Twelve separately wound teeth form the stator of a servo motor, each a 51 mm stack of identical sheets that this part must provide. Measured from the shaft axis, the closed ring is gripped with at least 0.1 mm of interference in a 75 mm housing bore, and it leaves 0.5 mm round a rotor of 37.6 mm diameter whose field in the gap is about 0.9 T, alternating at 333 Hz. Each tooth takes 285 turns of 0.335 mm wire over 0.25 mm insulation, an end insulator plugs into it with a 1.85 mm peg at 34.7 mm radius, and neighbouring teeth must locate each other and be welded from outside without a bead standing proud; output is 10,000 motors a year.

At 102 sheets a tooth this comes to 12.24 million pieces a year, so the part is stamped from 0.5 mm M400-50A strip with bonding varnish on it.

The tooth is 5.6 mm wide. It gathers the flux of a 10.1 mm pitch, so it runs at 0.9 x 10.1 / 5.6 = 1.6 T. Half of that flux crosses each yoke joint, which is 3.9 mm long, or 3.4 mm beside the weld: about 1.3 T. The shoe widens to 8.4 mm and leaves a 1.6 mm slot mouth, which is no obstacle, as the tooth is wound before the ring is closed.

A rib of 0.7 mm radius on one yoke edge enters a groove in the next segment. A 0.5 mm chamfer at each outer corner makes a V that keeps the weld below the outside. The 2 mm hole takes the insulator's peg and also serves as the die's pilot. The outside is drawn at 75.1 mm for the shrink fit.

The model, in CadQuery:

```python
"""Lamination."""

import math
import cadquery as cq

STATOR_BORE = 75
TEETH = 12
LAMINATION_T = 0.5
TOOTH_ANGLE = 360 / TEETH
SHRINK_FIT, AIR_BORE = 0.1, 38.6  # the least grip, with the housing's bore at its largest, 75: aluminium outgrows steel, so it lasts to a housing of 135 C, some 15 more than when the thermal switch in the winding opens
YOKE_X, TOOTH_W, SHOE_X, SHOE_W, SHOE_TIP_X, SLOT_R = 32.5, 5.6, 21.2, 8.4, 19.8, 0.5
LOCK_AT = 35.6
LOCK_R = 0.7
WELD_V = 0.5
PEG_X = 34.7
PEG_D = 2


def polar(radius, angle):
    return radius * math.cos(math.radians(angle)), radius * math.sin(math.radians(angle))


half, outer, inner = TOOTH_ANGLE / 2, (STATOR_BORE + SHRINK_FIT) / 2, AIR_BORE / 2

lamination = (
    cq.Workplane("XY")
    .moveTo(*polar(inner, -half))
    .lineTo(*polar(outer, -half))
    .threePointArc((outer, 0), polar(outer, half))
    .lineTo(*polar(inner, half))
    .threePointArc((inner, 0), polar(inner, -half))
    .close()
    .extrude(LAMINATION_T)
)

for side in (1, -1):
    slot = [(0, SHOE_W / 2), (SHOE_TIP_X, SHOE_W / 2), (SHOE_X, TOOTH_W / 2), (YOKE_X, TOOTH_W / 2), (YOKE_X, YOKE_X), (0, YOKE_X)]
    lamination = lamination.cut(
        cq.Workplane("XY").polyline([(x, side * y) for x, y in slot]).close().extrude(LAMINATION_T)
    )

lamination = (
    lamination.edges("|Z")
    .filter(lambda e: e.Center().x > YOKE_X - 0.01 and abs(e.Center().y) < TOOTH_W / 2 + 0.01)
    .fillet(SLOT_R)
)
lamination = lamination.edges("|Z").edges(">X").chamfer(WELD_V)  # each seam's weld lies in this V, under the outside

# rib and groove that locate the segments in a ring
rib = cq.Workplane("XY").moveTo(*polar(LOCK_AT, half)).circle(LOCK_R).extrude(LAMINATION_T)
groove = cq.Workplane("XY").moveTo(*polar(LOCK_AT, -half)).circle(LOCK_R + 0.02).extrude(LAMINATION_T)
lamination = lamination.union(rib).cut(groove)

lamination = lamination.faces(">Z").workplane(origin=(PEG_X, 0, 0)).hole(PEG_D)

result = lamination
```
